Each of the four spirals on a snow thrower's auger turns on the axle and is driven only by a bolt that breaks in a jam. This part is the spiral's core.

1. The axle is 19.05 mm across. A flanged plastic bush sits in each end of the core: 25.4 mm outside, 8.5 mm deep, with a flange 31.75 mm across and 1.5 mm thick.
2. At the tightest of the four places, core and flanges together fit between neighbours 87.2 mm apart, and turn freely there.
3. Two steel half-flights, slanted at 23.5 degrees, are fixed to the outside; they cross the axis 26 mm from the inner end.
4. The M6 bolt crosses the axis 71 mm from the same end. It breaks at 57 Nm, with up to 3 kN on each side of the core, which must survive to take a new bolt.
5. Wet snow, grit and salt. 200,000 a year.

Steel flights have to be fixed to it, so the core is weldable S235 tube, sawn to length, cross-drilled and painted after welding.

The bushes set the 25.4 mm bore. An outside of 31.75 mm matches their flanges and leaves a wall of 3.2 mm. When the bolt breaks, 3 kN on a 6 mm bolt presses on that wall with about 160 MPa, below the steel's yield. A 2 mm wall would see 250 MPa, and the hole would stretch with every jam.

The length is 84 mm. With two 1.5 mm flanges that makes 87 mm, which leaves at least 0.2 mm of end play.

The 6.2 mm hole goes through both walls in one pass. Its edge is 9.9 mm from the outer end, so it misses the bush by 1.4 mm, and it lies well clear of the flights' welds.

CAD program (FreeCAD, mm):

```python
"""Auger tube."""

import FreeCAD as App
import Part
from FreeCAD import Vector

TUBE_D = 31.75
TUBE_BORE = 25.4
TUBE_FROM = -26
TUBE_L = 84
SHEAR_AT = 45
SHEAR_D = 6.2

shear_hole = Part.makeCylinder(
    SHEAR_D / 2,
    2 * TUBE_D,
    Vector(-TUBE_D, 0, SHEAR_AT - TUBE_FROM),
    Vector(1, 0, 0),
)

tube = Part.makeCylinder(TUBE_D / 2, TUBE_L)
bore = Part.makeCylinder(TUBE_BORE / 2, TUBE_L)

result = tube.cut(bore).cut(shear_hole)
Part.show(result)
```
